Design the lower half of a robotic mower's sealed chassis, which carries everything else. Datum: ground under the rear axle, x rearward, z up, mm.

- Lid: joint at z 135, on a 5 mm foam cord.
- Gearboxes: 42 round, axis x 0, z 100; mounts at y ±118, screws at x ±24, z 80 and 120.
- Blade carrier: 75.5 cylinder at x -163, sliding 40; 12 wide lug rearward.
- Its bellows: clamped on a 139 circle at z 104.
- Height sleeve: turns round the blade guide, bore 84.6 at z 107.5; the dial's plate and stem stand on the guide's rim, z 187.5.
- Caster: 10 mm bushes at x -334, flange faces z 89 and 112.
- Battery: 72 x 116 x 48 at x 61, from below; hatch face z 58.
- Shell rods, 7.8 thick: (-230, ±129, 114), (56, ±125, 155).
- Handle: 150 N rearward, screws at x 66 and 96, y ±93.
- M12 gland (-266, -40), M12 vent (-252, 62).
- Screwed on inside: battery holder, x 45 and 77, y ±69; sensor board at z 129, (-287, ±22), (-322, ±30).
- Screwed on from below: battery hatch, x 30 and 92, y ±76; charging tongue (-338, ±23); lead clips (-305, ±34.5), (-280.5, 0), (-256.5, -76).

Wheels fill |y| above 140 within x ±100. IP45, outdoors; 30,000 a year.

One piece has to hold drives, blade guide, caster and battery in line and keep water out, so it is a single moulding in PP-GF30: stiff, and steady in damp air.

- Walls are 3.5 mm with 1 degree of draft. The floor lies at z 104 over the blades and steps down to z 58 round the battery.
- The rim's groove is 3.6 mm deep, which squeezes the 5 mm cord by 28%.
- A slide on each flank forms the motor pad with its 42.3 mm opening.
- The carrier runs on four lands, 22 mm wide, bored to 76.3 mm. The 0.8 mm of play leaves a damp carrier room. A slot through the rear land keys its lug.
- The bush seat is bored to 9.97 mm for a press fit. Moulded bores would be drafted.
- The handle's 150 N is about 38 N for each of its four screws, in bosses 13.5 mm deep.
- Ribs stiffen the floors, and gussets the long side walls.
- The rear rods' feet stand only 0.2 mm off a straight lid edge. Over the 234 mm from the left dowel to the right foot, a 0.1% difference in shrinkage uses that up, and the lid jams. The lid's designer is therefore asked for a notch in the flange beside each foot, 1 mm deep and 12 mm long, before the moulds are made. It leaves 1.2 mm, room for a difference of 0.5%, and the flange still reaches 1.5 mm past the cord's groove.
- The tabs that join these feet to the rim run down to the rim's underside, 7.1 mm deep. Tabs of 3.5 mm would leave a gap of 0.3 mm under them, too thin for the mould's steel.

CAD program (build123d, mm):

```python
"""Tub. The bushes' seat and the guide leave the mould smaller and drafted, and are bored."""

import math
from build123d import *

def oblong(x0, x1, y0, y1, r=0):
    return [(x0, y0, r), (x1, y0, r), (x1, y1, r), (x0, y1, r)]


POSTS = [(-230, 129, 114), (56, 125, 155)]
ROD_HOLE = 8.4
WIDE_WASHER_D = 12
WALL, DRAFT, LEAD_IN = 3.5, 1, 0.5
INSIDE_R, ROOT_R, PAD_ROOT_R = 1.8, 1.2, 1  # inside corners: between the chassis' walls, at flanges and thinner walls, and where the motor pads near the rim
TUB = [(-349, 34, 22), (-268, 108, 45), (116, 108, 22)]  # outside, at the rim
RIM_Z, FRONT_FLOOR, REAR_FLOOR, FLOOR_STEP = 135, 104, 58, -56
CORD_D, CORD_GROOVE, RIM_W = 5, 3.6, 7.5
EAR_Y = 118.5
LID_SCREWS = [(-352, 45), (-262, 116.5), (-196, EAR_Y), (-118, EAR_Y), (-39, EAR_Y), (36, EAR_Y), (92, EAR_Y), (126.5, 42)]
LID_DOWELS, DOWEL_D, DOWEL_L = [(-157, EAR_Y)], 4, 9  # they enter the tub before the dial's stem enters its bearing
DOWEL_SLOT = 1  # the right dowel's hole is a slot toward the left one, this much longer each way, as lid and tub shrink differently
RING_GAP, RING_ROOM = 1.6, 2.7  # the seat of a 2 mm O-ring: along the squeeze, and across it
BIG_PILOT = 3.1
SMALL_PILOT = 2.3
GLAND_AT, VENT_AT, GLAND_WALL = (-266, -40), (-252, 62), 2.5
LEAD_CLIPS = [(-305, -44, 90), (-305, 44, -90), (-290, 0, 0), (-266, -76, 0)]
P_CLIP_REACH = 9.5
HANDLE_SCREWS = [(66, 93), (96, 93)]
CABLE_CLIPS, WALL_RIBS = [(-222, 80), (-100, 80)], (-240, -200, -160, -120, -80, -44, 44, 76)
AXLE_Z = 100
MOUNT_Y, MOUNT_SCREWS = 118, [(-24, 20), (24, 20)]
GEARBOX_D = 42
SEAL_SEAT = 21.93
SWIVEL_X = -334
CASTER_BUSHES, CASTER_SOCKET_TOP, CASTER_SOCKET_R = (89, 112), 128, 13.75  # faces that the two flanges lie on, and the socket round them
BUSH_D = 10
BUSH_SEAT = 9.97
CUT_X = -163
LIFT = 20
CARRIER_R = 38
GUIDE_D, LANDS, LAND_W = 76.3, 4, 22  # the carrier, a parallel cylinder, slides on bored and greased lands
LUG_Z = 143
LUG_R = 6
GUIDE_Z = 86
SLEEVE_R = 42.3
SLEEVE_DRAFT = 0.55
PLATE_Z = 187.5
BELLOWS_SCREW_R = 69.5
BELLOWS_SCREWS = 6
BATTERY_X = 61
BATTERY_W = 72
BATTERY_L = 116
HOLDER_SCREWS = [(45, 69), (77, 69)]
HATCH_SCREWS = [(30, 76), (92, 76)]
SENSOR_Z = 129
SENSOR_SCREWS = [(-287, 22), (-322, 30)]
TONGUE_SCREWS = [(-338, 23)]


def tan(degrees):
    return math.tan(math.radians(degrees))


def polar(r, degrees):
    return r * math.cos(math.radians(degrees)), r * math.sin(math.radians(degrees))


def both(places):
    """Each place and its twin on the other flank."""
    return [(x, s * y, *rest) for x, y, *rest in places for s in ((-1, 1) if y else (1,))]


def whole(half):
    """The corners of a half outline's mirror image, then its own in reverse."""
    return [(x, -y, *rest) for x, y, *rest in half] + [p for p in half[::-1] if p[1]]


def outline(corners, z=0, grow=0):
    """A closed outline through corners (x, y, radius), moved outward by grow."""
    points = [Vector(c[0], c[1], z) for c in corners]
    way = math.copysign(1, sum(a.cross(b).Z for a, b in zip(points, points[1:] + points[:1])))
    runs = []
    for k, (p, corner) in enumerate(zip(points, corners)):
        a, b = (p - points[k - 1]).normalized(), (points[(k + 1) % len(points)] - p).normalized()
        out = Vector(a.Y + b.Y, -a.X - b.X) * (way / (1 + a.dot(b)))
        turn, p = math.copysign(1, a.cross(b).Z) * way, p + out * grow
        r = max(corner[2] + turn * grow, 0.2) if len(corner) > 2 and corner[2] else 0
        leg = r * math.sqrt((1 - a.dot(b)) / (1 + a.dot(b)))
        runs.append((p - a * leg, p - (out - out.normalized()) * (turn * r), p + b * leg))
    edges = []
    for (start, middle, end), following in zip(runs, runs[1:] + runs[:1]):
        if (end - start).length > 1e-6:
            edges.append(Edge.make_three_point_arc(start, middle, end))
        if (following[0] - end).length > 1e-6:
            edges.append(Edge.make_line(end, following[0]))
    return Wire(edges)


def pad(corners, z0, z1, draft=0, grow=0):
    """An outline at z0 extruded to z1; it narrows by draft on the way."""
    if not draft:
        return Solid.extrude(Face(outline(corners, z0, grow)), (0, 0, z1 - z0))
    return Solid.make_loft([outline(corners, z0, grow), outline(corners, z1, grow - abs(z1 - z0) * tan(draft))], ruled=True)


def pad_y(corners, y0, y1, draft=0, grow=0):
    """The same for an outline in x and z."""
    return pad(corners, -y0, -y1, draft, grow).transform_shape(Plane.XZ.reverse_transform)


def post(d, z0, z1, x=0, y=0, draft=0):
    """A round boss or hole, d across at z0; it narrows by draft toward z1."""
    place = Plane((x, y, z0), x_dir=(0.8, 0.6, 0), z_dir=(0, 0, z1 - z0))
    if not draft:
        return Solid.make_cylinder(d / 2, abs(z1 - z0), place)
    return Solid.make_cone(d / 2, d / 2 - abs(z1 - z0) * tan(draft), abs(z1 - z0), place)


def lead_in(d, z, way, x=0, y=0):
    """The chamfer at the mouth of a bore that runs from z up (way 1) or down (-1)."""
    return post(d + 2 * LEAD_IN, z, z + way * (LEAD_IN + 0.2), x, y, 45)


def post_y(d, y0, y1, x=0, z=0, draft=0):
    return post(d, -y0, -y1, x, z, draft).transform_shape(Plane.XZ.reverse_transform)


def turned(section):
    """A section of corners (radius, z, corner radius) revolved about z."""
    return Solid.revolve(Plane.XZ * Face(outline(section)), 360, Axis.Z).rotate(Axis.Z, 7)


def creases(solid, where):
    """The sharp edges of a solid for which where(edge) holds."""
    normals = {}
    for face in solid.faces():
        for edge in filter(where, face.edges()):
            normals.setdefault(edge, []).append(face.normal_at(edge @ 0.5))
    return [edge for edge, sides in normals.items() if sides[0].get_angle(sides[-1]) > 30]


def rounded(solid, end, r):
    """A solid with the edges of its lowest (end 0) or highest (-1) face rounded."""
    return solid.fillet(r, solid.faces().sort_by(Axis.Z)[end].edges())


def around(count, *shapes, start=0):
    return [s.rotate(Axis.Z, start + 360 * k / count) for k in range(count) for s in shapes]


def cut(*shapes):
    add(list(shapes), mode=Mode.SUBTRACT)


def tub_form(depth=0):
    """The tub's outside, or what lies depth inside it."""
    step = [(-380, FRONT_FLOOR, 0), (FLOOR_STEP - 2, FRONT_FLOOR, 6), (FLOOR_STEP, REAR_FLOOR, 8), (140, REAR_FLOOR, 0), (140, 150, 0), (-380, 150, 0)]
    form = pad(whole(TUB), RIM_Z + depth, 50, DRAFT, -depth + depth * tan(DRAFT)) & pad_y(step, -120, 120, grow=-depth)
    return form.fillet(INSIDE_R + WALL - depth, creases(form, lambda e: e.center().Z < RIM_Z - 1))


def bay():
    return oblong(BATTERY_X - BATTERY_W / 2, BATTERY_X + BATTERY_W / 2, -BATTERY_L / 2, BATTERY_L / 2, 5)


def on_circle(r, count, start=0, x=0):
    return [(x + a, b) for a, b in (polar(r, start + 360 * k / count) for k in range(count))]


def mount_screws():
    return [(x, AXLE_Z + z) for x, z in both(MOUNT_SCREWS)]


def clip_screws():
    return [(x + polar(P_CLIP_REACH, way)[0], y + polar(P_CLIP_REACH, way)[1]) for x, y, way in LEAD_CLIPS]


def slotted(d, z0, z1, x, y, draft):
    """A post drawn out along y, for the dowel's slot."""
    return pad(oblong(x - d / 2, x + d / 2, y - d / 2 - DOWEL_SLOT, y + d / 2 + DOWEL_SLOT, d / 2), z0, z1, draft)


seat = BUSH_SEAT
guide = GUIDE_D
bore_draft = 0

front, rear, rim = FRONT_FLOOR + WALL, REAR_FLOOR + WALL, RIM_Z - CORD_GROOVE - WALL
with BuildPart() as tub:
    add(tub_form())
    # rim with its ears, and the pads of the wheel motors
    add(Solid.make_loft([outline(whole(TUB), z, grow) for z, grow in ((RIM_Z, RIM_W), (rim + 0.3, RIM_W - 0.15), (rim, -1))], ruled=True))
    fillet(creases(tub.part, lambda e: abs(e.center().Z - rim) < 0.1), PAD_ROOT_R)
    left_dowel, right_dowel = both(LID_DOWELS)
    add([*(post(9, RIM_Z, RIM_Z - 13, x, y, DRAFT) for x, y in [*both(LID_SCREWS), left_dowel]), slotted(9, RIM_Z, RIM_Z - 13, *right_dowel, DRAFT)])
    add([post_y(51, s * MOUNT_Y, s * 105, 0, AXLE_Z, -DRAFT) for s in (-1, 1)])
    fillet([e for e in tub.edges(Select.NEW) if abs(e.center().Y) < MOUNT_Y - 5], PAD_ROOT_R)
    add([post_y(8.5, s * MOUNT_Y, s * 105, x, z, -DRAFT) for x, z in mount_screws() for s in (-1, 1)])
    cut(tub_form(WALL))
    # feet of the swing rods: a sunk cup in front, a raised one at the rear
    for x, y, z in both(POSTS):
        sunk_cup = z < RIM_Z
        add([post(25, RIM_Z, z - WALL, x, y, DRAFT)] if sunk_cup else [post(18.6, RIM_Z, end, x, y, 0.6) for end in (z, rim)])
        # the rear foot's tab is as deep as the rim: the gap under a shallower one would be too thin for the mould's steel
        add(pad(oblong(x - 7, x + 7, *sorted((math.copysign(114, y), y))), RIM_Z, RIM_Z - WALL if sunk_cup else rim, 2))
        cut(rounded(post(19, z, RIM_Z + 1, x, y, -DRAFT), 0, ROOT_R) if sunk_cup else rounded(post(WIDE_WASHER_D + 2.2, z - WALL, rim - 1, x, y, -0.6), -1, 0.6))
        cut(post(ROD_HOLE, z - WALL, z, x, y))
        if sunk_cup:  # its two gussets and its drain
            add([pad(oblong(x + dx - 1.1, x + dx + 1.1, *sorted(math.copysign(v, y) for v in (TUB[1][1] - 2, abs(y) - 10.5))), RIM_Z - 2, z, 0.6) for dx in (-5, 5)])
            cut(post(2.6, z, z - WALL, x, y + math.copysign(8, y)))
    cut(pad(whole(TUB), RIM_Z - CORD_GROOVE, RIM_Z + 1, -0.6, CORD_D).cut(pad(whole(TUB), RIM_Z - CORD_GROOVE, RIM_Z + 1, 0.6)))
    # guide of the cutting unit and socket of the caster
    add(post(2 * SLEEVE_R - 0.4, FRONT_FLOOR + 1, PLATE_Z, CUT_X, 0, SLEEVE_DRAFT))
    add(post(2 * CARRIER_R + 7, FRONT_FLOOR, GUIDE_Z, CUT_X, 0, DRAFT))
    fillet([e for e in tub.edges().filter_by(GeomType.CIRCLE) if (e.arc_center - Vector(CUT_X, 0, FRONT_FLOOR)).length < WALL + 1], ROOT_R)
    lands = around(LANDS, pad(oblong(CARRIER_R - 10, CARRIER_R + 10, -LAND_W / 2, LAND_W / 2), GUIDE_Z, PLATE_Z, 0.55))
    cut(post(GUIDE_D + 0.4, GUIDE_Z, PLATE_Z, draft=-0.55).cut(*lands).translate((CUT_X, 0, 0)))
    cut(post(guide, GUIDE_Z, PLATE_Z, CUT_X, 0, -bore_draft), post(GUIDE_D + 2.8, PLATE_Z, PLATE_Z - 3.6, CUT_X, 0, 25))
    slot = [(CUT_X + CARRIER_R - 2, LUG_R + 2.6), (CUT_X + CARRIER_R + 0.4, LUG_R + 0.2), (CUT_X + 50, LUG_R + 0.2)]  # chamfered for the lug's root
    cut(pad(whole(slot), LUG_Z - LIFT - LUG_R - 3, PLATE_Z + 1, -0.55))
    low, high = CASTER_BUSHES
    add(post(2 * CASTER_SOCKET_R, front, low, SWIVEL_X, 0, 0.6))
    fillet([e for e in tub.edges(Select.NEW) if low + 1 < e.center().Z < front - 0.1], ROOT_R)
    socket = [(0, front - 1), (CASTER_SOCKET_R + 2, front - 1), (CASTER_SOCKET_R + 2, front), (CASTER_SOCKET_R, front, ROOT_R), (CASTER_SOCKET_R - 0.2, CASTER_SOCKET_TOP), (0, CASTER_SOCKET_TOP)]
    add(turned(socket).translate((SWIVEL_X, 0, 0)) & tub_form(WALL / 2))
    cut(post(seat, low, high, SWIVEL_X, 0, bore_draft), post(SEAL_SEAT, CASTER_SOCKET_TOP - 4, CASTER_SOCKET_TOP, SWIVEL_X), rounded(post(SEAL_SEAT, CASTER_SOCKET_TOP - 4, high, SWIVEL_X, 0, DRAFT), 0, ROOT_R))
    pockets = post(22.2, low, high - 3, draft=0.55).cut(post(BUSH_D + 5.2, low, high, draft=-0.55), *around(4, pad(oblong(5, 12, -1, 1), low, high, -0.55)))
    cut(*(pocket.translate((SWIVEL_X, 0, 0)) for pocket in pockets.solids()))
    cut(lead_in(BUSH_SEAT, low, 1, SWIVEL_X), lead_in(BUSH_SEAT, high, -1, SWIVEL_X), lead_in(SEAL_SEAT, CASTER_SOCKET_TOP, -1, SWIVEL_X))
    # bosses: entered from above, then from below
    standing = [(8.5, BIG_PILOT, x, y, rear, rear + 11) for x, y in both(HOLDER_SCREWS)] + [(6.5, SMALL_PILOT, x, y, front, SENSOR_Z) for x, y in both(SENSOR_SCREWS)]
    add([post(d, top, floor, x, y, -0.6) for d, _, x, y, floor, top in standing])
    cut(*(post(pilot, top, top - 11.5, x, y) for _, pilot, x, y, _, top in standing), *(post(BIG_PILOT + 0.1, RIM_Z, RIM_Z - 11, x, y, 0.6) for x, y in both(LID_SCREWS)))
    cut(*(post(SMALL_PILOT, SENSOR_Z - 11.5, front, x, y, DRAFT) for x, y in both(SENSOR_SCREWS)))
    for shape, at in ((post, left_dowel), (slotted, right_dowel)):
        cut(shape(DOWEL_D + 0.2, RIM_Z, RIM_Z - DOWEL_L - 1, *at, DRAFT), shape(DOWEL_D + 0.2 + 2 * LEAD_IN, RIM_Z, RIM_Z - LEAD_IN - 0.2, *at, 45))
    blind = [(x, y, REAR_FLOOR) for x, y in both(HATCH_SCREWS + HANDLE_SCREWS)]
    blind += [(x, y, FRONT_FLOOR) for x, y in both(TONGUE_SCREWS) + clip_screws() + on_circle(BELLOWS_SCREW_R, BELLOWS_SCREWS, 30, CUT_X)]
    add([post(8.5, z + 1, z + 13.5, x, y, DRAFT) for x, y, z in blind])
    cut(*(post(BIG_PILOT, z, z + 11.5, x, y) for x, y, z in blind))
    # floor ribs and cable clips
    ribs = [pad(oblong(56, 84, -1, 1), front - 1, front + 7, DRAFT).rotate(Axis.Z, a).translate((CUT_X, 0, 0)) for a in range(0, 360, 60)]
    ribs += [pad(oblong(x - 1.1, x + 1.1, -105, 105), rear - 1, rear + 10, DRAFT) for x in (-32, -11, 10)]
    clips = [pad(oblong(x - 5, x + 5, y + s * 4 - 1.1, y + s * 4 + 1.1), front - 1, front + 12, DRAFT) for x, y in both(CABLE_CLIPS) for s in (-1, 1)]
    gussets = [pad(oblong(x - 1.2, x + 1.2, *sorted((s * (TUB[1][1] - 12), s * (TUB[1][1] - 2.5)))), (front if x < FLOOR_STEP else rear) - 1, RIM_Z - 2, 0.55)
               for x in WALL_RIBS for s in (-1, 1)]
    ribs += [pad(oblong(12.5, 34, -1.1, 1.1), front - 1, high + 4, DRAFT).rotate(Axis.Z, a).translate((SWIVEL_X, 0, 0)) for a in (-50, 0, 50)]
    add(ribs + clips + gussets)
    # openings: gearboxes with their O-ring seats, battery bay, cable gland, vent
    for s in (-1, 1):
        cut(post_y(GEARBOX_D + 0.3, s * 103, s * MOUNT_Y, 0, AXLE_Z, -0.6), post_y(GEARBOX_D + 2 * RING_GAP, s * (MOUNT_Y - RING_ROOM), s * MOUNT_Y, 0, AXLE_Z))
        cut(*(post_y(BIG_PILOT, s * (MOUNT_Y - 11), s * MOUNT_Y, x, z) for x, z in mount_screws()))
    cut(pad(bay(), rear + 1, REAR_FLOOR - 1, -DRAFT, 1))
    for x, y in (GLAND_AT, VENT_AT):
        cut(post(12.3, FRONT_FLOOR, front, x, y), post(21, FRONT_FLOOR + GLAND_WALL, front, x, y))

result = tub.part
```
